The hoop handle of a robot is a hollow box section, 30 mm deep, between two flat steel faces of 1.5 mm each; this piece closes it on the inside of the hoop, from the middle post along the grip and down one leg. From the foot's top and the hoop's middle, the grip's underside lies 541 mm up and the leg's inner side 147 mm out. The post is a 30 mm square tube with a 1.5 mm wall that ends at the grip's underside, and its bore must stay open for leads. Hands close round the grip and push with up to 30 N, and wet cloths wipe it daily. Each handle needs two, one for either side: 1,000 a year.

Hands touch this surface, so I want no joint at the corner: one strip of 1.5 mm DC01 runs from the post to the foot with a single bend. It is cut by laser, 27 mm wide, which is the 30 mm depth less the two faces. Its long edges then lie against the faces and can be welded and dressed flush. The 1.5 mm thickness matches the faces, which suits the weld. Bare DC01 would rust under the wet cloths, so the handle is painted once it is welded and dressed.

The metal lies on the hollow side of the given lines, so the visible surfaces are at 541 and 147 mm. The bend's radius on the hand side is 1.5 mm.

The upper end stops 13.5 mm from the middle. There it rests on the post's 1.5 mm wall and leaves the 27 mm bore open. The strip is symmetrical front to back, so the same piece, turned half round, serves the other leg.

The model, in build123d:

```python
"""Inner band. Heights count from the floor under the robot, where the foot's top lies at 398; x counts from the hoop's middle."""

from build123d import *

SKIN = 1.5
PLATE = 4
ROOF = 394
PLINTH_W = 187
HANDLE_D = 30
HANDLE_W = 40
HANDLE_TOP = 979
HANDLE_Z = ROOF + PLATE
HANDLE_IN, HANDLE_UNDER = PLINTH_W - HANDLE_W, HANDLE_TOP - HANDLE_W
POST = 30


def outline(*points):
    """A polygon of (x, y) or (x, y, corner radius)."""
    if sum(a[0] * b[1] - a[1] * b[0] for a, b in zip(points, points[1:] + points[:1])) < 0:
        points = points[::-1]
    with BuildSketch() as shape:
        Polygon(*[p[:2] for p in points], align=None)
        for x, y, radius in (p for p in points if any(p[2:])):
            fillet(shape.vertices().sort_by_distance((x, y, 0))[0], radius)
    return shape.sketch


def bent(points, thick, radius=None):
    """The section of a bent sheet. The points follow one face, and the metal lies to their left; one inside radius, or one for each bend."""
    radii = radius if isinstance(radius, tuple) else [radius or thick] * (len(points) - 2)
    near = [Vector(p) for p in points]
    ways = [(b - a).normalized() for a, b in zip(near, near[1:])]
    lefts = [Vector(-w.Y, w.X) for w in ways]
    far = [p + (a + b) * (thick / (1 + a.dot(b))) for p, a, b in zip(near, lefts[:1] + lefts, lefts + lefts[-1:])]
    turns_left = [a.cross(b).Z > 0 for a, b in zip(ways, ways[1:])]
    near_radii = [0, *[r + thick * left for r, left in zip(radii, turns_left)], 0]
    far_radii = [0, *[r + thick * (not left) for r, left in zip(radii, turns_left)], 0]
    return outline(*[(p.X, p.Y, r) for p, r in zip(near + far[::-1], near_radii + far_radii[::-1])])


with BuildPart() as band:
    section = bent([(POST / 2 - SKIN, HANDLE_UNDER), (HANDLE_IN, HANDLE_UNDER), (HANDLE_IN, HANDLE_Z)], SKIN)
    extrude(Plane.XZ * section, amount=HANDLE_D / 2 - SKIN, both=True)

result = band.part
```
